Right wall and most of the roof of a control cabinet on a welding cart. Datum: the middle of the cabinet's underside, x right, y back, z up.

- The cabinet is 500 × 900 × 762 mm outside. Its floor is 496 × 896 mm. Door frames, 2 mm thick, close both 500 mm ends.
- The left wall brings the first 20 mm of roof with it.
- A panel at y = 0 is welded to this wall from z = 170 to 702 mm. It hangs about 23 kg on it.
- Snap-in fans and grilles need 124 mm square openings in the wall at (y, z) = (−193, 644), (190, 644), (−191, 100) and (8, 100).
- A switch needs a 22.5 mm hole at (365, 520).
- Spare cable entries: 30 mm at (−378, 273), 56 mm at (−378, 124), and 56 mm in the roof at (x, y) = (−195, 17).
- Dust and spatter. 40 a year.

Dust gets in at seams, so I put a bend where the roof meets the wall. One sheet of DC01, 2 mm thick, is laser-cut with all its openings and bent once, with an inside radius of 2 mm. 

The roof leg runs to x = −230 mm, where the left wall's strip begins. That puts the weld on flat sheet instead of on the corner. The sheet is 896 mm deep and fits between the two door frames.

The four square openings have 3 mm corner radii. The roof's spare entry ends 7 mm from the sheet's edge, which is enough for its grommet's collar. The panel's 23 kg pull down along the wall, in its stiff direction, so it needs no ribs. Powder coating follows after welding.

The model, in FreeCAD:

```python
"""Cabinet shell."""

import math

import FreeCAD as App
import Part
from FreeCAD import Vector

CABINET = (500, 900, 762)
CABINET_T = 2
VENT_HOLE = 124
VENTS = ((-193, 644), (190, 644), (-191, 100), (8, 100))
X, Y, Z = Vector(1, 0, 0), Vector(0, 1, 0), Vector(0, 0, 1)

CAB_X, CAB_Y, CAB_H = CABINET[0] / 2, CABINET[1] / 2, CABINET[2]
ISOLATOR = (Vector(CAB_X, 365, 520), X)
VENT_SEATS = [Vector(CAB_X, y, z) for y, z in VENTS]
SPARE_HOLES = [
    ((Vector(CAB_X, -378, 273), X), 30),
    ((Vector(CAB_X, -378, 124), X), 56),
    ((Vector(-195, 17, CAB_H), Z), 56),
]


def strip(thickness, x, left, top, radius, y):
    """The section of folded sheet, with its inside radius; the metal lies inside the outer faces."""
    outer = radius + thickness
    cx, cz = x - outer, top - outer
    c = math.cos(math.pi / 4)

    a = Vector(x, y, 0)
    b = Vector(x, y, cz)
    b_mid = Vector(cx + outer * c, y, cz + outer * c)
    d = Vector(cx, y, top)
    e = Vector(left, y, top)
    f = Vector(left, y, top - thickness)
    g = Vector(cx, y, top - thickness)
    g_mid = Vector(cx + radius * c, y, cz + radius * c)
    h = Vector(x - thickness, y, cz)
    i = Vector(x - thickness, y, 0)

    return Part.Face(Part.Wire([
        Part.LineSegment(a, b).toShape(),
        Part.Arc(b, b_mid, d).toShape(),
        Part.LineSegment(d, e).toShape(),
        Part.LineSegment(e, f).toShape(),
        Part.LineSegment(f, g).toShape(),
        Part.Arc(g, g_mid, h).toShape(),
        Part.LineSegment(h, i).toShape(),
        Part.LineSegment(i, a).toShape(),
    ]))


def pad(place, length, width, height, radius):
    """A rounded rectangle that sinks from its place in the side wall."""
    box = Part.makeBox(height, length, width, place - Vector(height, length / 2, width / 2))
    corners = [e for e in box.Edges if abs(e.Length - height) < 1e-6]
    return box.makeFillet(radius, corners)


def cabinet_wall():
    half = CAB_Y - CABINET_T
    section = strip(CABINET_T, CAB_X, 20 - CAB_X, CAB_H, 2, -half)
    shell = section.extrude(Y * (2 * half))
    cutters = [pad(seat, VENT_HOLE, VENT_HOLE, CABINET_T, 3) for seat in VENT_SEATS]
    for (place, out), hole in (*SPARE_HOLES, (ISOLATOR, 22.5)):
        cutters.append(Part.makeCylinder(hole / 2, CABINET_T, place, out * -1))
    return shell.cut(cutters)


result = cabinet_wall()
Part.show(result)
```
